- The faceplate of a spin dryer's bowl carries the door on its right edge. It needs stiffening there, and a fixing to the machine's frame.
- Datum: bowl axis and the faceplate's rear face. The plate is 316L, 5 mm thick, and reaches 222 mm to the right, 215 mm up and 295 mm down. Its round opening has a radius of 190.5 mm.
- Hinge screws sit at heights between +197 and -274 mm.
- The frame's cheek stands against the plate's right edge, with 9 mm holes for M8 bolts 12 mm behind the datum, at -110 and -190 mm.
- Room sideways: 204 to 222 mm from the axis; tube clips stand further in.
- Loads: 1,400 N at the lower hinge, at -229 mm, when someone leans on the open door; also a quarter of a 62 kg unit.
- Damp surroundings, no rust.
- One per machine, 200 a year.

Beside the bowl's opening only 222 - 190.5 = 31.5 mm of the 5 mm plate are left, and the door's hinges sit above and below that strip. One bar welded on edge behind it stiffens it and takes the frame's bolts too.

- **Section:** 12 x 24 mm flat bar of 316L, with the 24 mm standing off the plate. Its second moment is 12 × 24³ / 12 = 13,800 mm⁴, against 31.5 × 5³ / 12 = 330 mm⁴ for the strip.
- **Length:** 490 mm, from -285 to +205 mm, so it reaches past the height of every hinge screw and stops 10 mm short of the plate's ends.
- **Threads:** two M8 through the 12 mm, in the middle of the 24 mm, where bending stresses the bar least.
- **Strength:** if the bar alone took the 1,400 N square to the plate, held at the lower bolt 40 mm away, it would see 1,400 × 40 / 1,109 = 50 N/mm², well within 316L's yield. Along the plate, the plate itself is stiff.

Flat bar is stocked 25 mm wide, not 24, so one long edge is milled down by 1 mm. Sawing, drilling and tapping are all the other machining it needs.

The model, in CadQuery:

```python
"""Hinge post. Stiffens the faceplate behind both hinges, and bolts it to the frame.

x runs backward from the bar's middle, which lies 12 mm behind the faceplate's rear face.
y is the height from the bowl's axis. z runs to the right from the bar's middle, 216 mm from that axis.
In the constants, v is the same height as y, and d the depth behind the door's front: 35 at the faceplate's rear face.
"""

import cadquery as cq

SIDES = (-1, 1)
FACE_D = 30
FACE_T = 5
BACK_D = 340
BACK_T = 4
DRUM_D = FACE_D + FACE_T
FACE_TOP = 215
FACE_FOOT = 295
LUG_T = 12
LUG_W = 24
LUG_PITCH = 80
LUGS = [(-150, DRUM_D + LUG_W / 2), (-90, BACK_D + BACK_T + LUG_W / 2)]  # v, d
HINGE_POST = (10 - FACE_FOOT, FACE_TOP - 10)  # from v, to v

result = (
    cq.Workplane("XY")
    .box(LUG_W, HINGE_POST[1] - HINGE_POST[0], LUG_T)
    .translate((0, sum(HINGE_POST) / 2, 0))
    .faces(">Z")
    .workplane(origin=(0, 0, 0))
    .pushPoints([(0, LUGS[0][0] + s * LUG_PITCH / 2) for s in SIDES])
    .hole(8)
)
```
